Two optical switches must tell when a screw has moved 2.3 mm either way from the middle. The screw turns at up to 960 rpm; the piece that enters the switches must follow it without turning.

Measured from the screw axis:
- The screw carries a turning hub, Ø5.5, with a Ø6.3 shoulder. A Ø6.8 spring presses this piece against the shoulder with 0.3 to 0.6 N.
- The switches are 4.5 mm wide. Their tips lie 7.5 mm out. A slot 2 mm wide runs through them along the travel, its floor 9.6 mm out.
- Their light slits stand 2.7 mm either side of this piece's mid-plane, and they open once its edge is 0.1 mm past the slit.
- A window 7.6 mm wide in the surrounding wall, 6.5 to 10.4 mm out, can guide it.

Greased, indoors; 300 a year.

The thickness comes from the switching point: 2.3 mm of travel plus half the thickness must equal 2.7 + 0.1 mm, which gives 1 mm. That is a stock sheet, so I cut the outline from C260 brass and then drill and ream the bore in a jig. Brass runs well on a greased steel hub.

The Ø5.6 bore rides on the hub with 0.1 mm of play. From the 7.4 mm wide body three fingers reach 9.2 mm out. The middle one is the blade, 1 mm wide, with 0.5 mm each side in the slot and 0.4 mm to its floor.

The outer two pass outside the switches, through a gap of 5.2 mm round their 4.5 mm. They run in the window with 0.1 mm each side and stop the vane from turning with the hub. The gaps between the fingers begin 6.4 mm out, 1.1 mm short of the switch tips.

The part in build123d (millimetres):

```python
"""Switch vane. Its blade runs through the slots of both end switches; its outer fingers run in the body's window"""

from build123d import *

EDGE = 0.3
VANE_WIDTH, VANE_T, VANE_BORE, VANE_ROOT, VANE_TIP, BLADE_WIDTH, VANE_GAP = 7.4, 1, 5.6, 6.4, 9.2, 1, 5.2


def symmetric(right_half):
    return right_half + [(-x, y, r) for x, y, r in reversed(right_half)]


VANE_OUTLINE = symmetric([(VANE_WIDTH / 2, -VANE_WIDTH / 2, 3.5), (VANE_WIDTH / 2, VANE_TIP, EDGE), (VANE_GAP / 2, VANE_TIP, EDGE),
                          (VANE_GAP / 2, VANE_ROOT, 0.8), (BLADE_WIDTH / 2, VANE_ROOT, 0.8), (BLADE_WIDTH / 2, VANE_TIP, EDGE)])


def outline(corners, plane=Plane.XY):
    """The sketch of an outline."""
    with BuildSketch() as sketch:
        Polygon(*[corner[:2] for corner in corners], align=None)
        for x, y, r in corners:
            if r:
                fillet(sketch.vertices().sort_by_distance((x, y, 0))[0], r)
    return plane * sketch.sketch


with BuildPart() as vane:
    extrude(outline(VANE_OUTLINE), VANE_T)
    Hole(VANE_BORE / 2)

result = vane.part
```
